An inspection camera hangs from a post on a robot training bench. This part joins the post's column to the deck. The column is an aluminium tube, 28 mm outside and 12 mm inside, and stands upright on the datum axis. The deck has M6 threads, 12 mm deep, at x = ±33 and y = ±27 mm, and a 14 mm cable hole centred at y = −7 mm. The camera's 3 mm cable comes down inside the column and has to reach that hole. Students may push the post with 100 N at 454 mm above the deck, from any side, and it must not break off. We build 50 a year.

The push gives 100 × 0.454 = 45 N m at the foot, so the joint with the column decides the design. A split clamp would stand up round the tube and take more milling. I screw the column on from below instead, with four M4 screws into its 8 mm wall, on a 20 mm circle.

When the column tips over its edge diagonally, the farthest screw takes about 1.1 kN, or 125 MPa. The heads are sunk 4.3 mm so that the foot lies flat. Under them 3.7 mm of metal remain, sheared at about 14 MPa.

A socket 28.3 mm wide and 2 mm deep centres the column. The 10 mm hole in the middle overlaps the deck's cable hole by 5 mm, enough for the 3 mm cable.

The plate is 88 × 76 × 10 mm, with countersunk holes for the four M6 deck screws. It is laser cut from aluminium; the mill adds the socket and counterbores in two set-ups. Then it is tumbled and painted black.

The part in CadQuery (millimetres):

```python
"""Column foot."""

import cadquery as cq

CLEARANCE = {4: 4.5, 6: 6.6}
CAP_HEAD = {4: 7}  # ISO 4762
SUNK_HEAD = 2.24  # ISO 10642: head across, in thread diameters
SUNK = 0.3  # countersunk heads lie so far under their face
COLUMN_FOOT = (88, 76, 10)
COLUMN_D = 28

COLUMN_BORE = 12
COLUMN_WAY = 10
COLUMN_SOCKET, COLUMN_TIE, COLUMN_TIE_SINK = 2, 4, 4.3  # screws from below into the column's wall
COLUMN_SEAT = COLUMN_D + 0.3

result = (
    cq.Workplane("XY")
    .box(*COLUMN_FOOT, centered=(True, True, False))
    .edges("|Z")
    .fillet(3)
    .faces(">Z")
    .workplane(origin=(0, 0, 0))
    .rarray(COLUMN_FOOT[0] - 22, COLUMN_FOOT[1] - 22, 2, 2)
    .cskHole(CLEARANCE[6], SUNK_HEAD * 6 + 2 * SUNK, 90)
    .faces(">Z")
    .workplane(origin=(0, 0, 0))
    .hole(COLUMN_SEAT, COLUMN_SOCKET)
    .faces(">Z")
    .workplane(origin=(0, 0, 0))
    .hole(COLUMN_WAY)
    .faces("<Z")
    .workplane(origin=(0, 0, 0))
    .polarArray((COLUMN_D + COLUMN_BORE) / 4, 45, 360, 4)
    .cboreHole(CLEARANCE[COLUMN_TIE], CAP_HEAD[COLUMN_TIE] + 0.5, COLUMN_TIE_SINK)
)
```
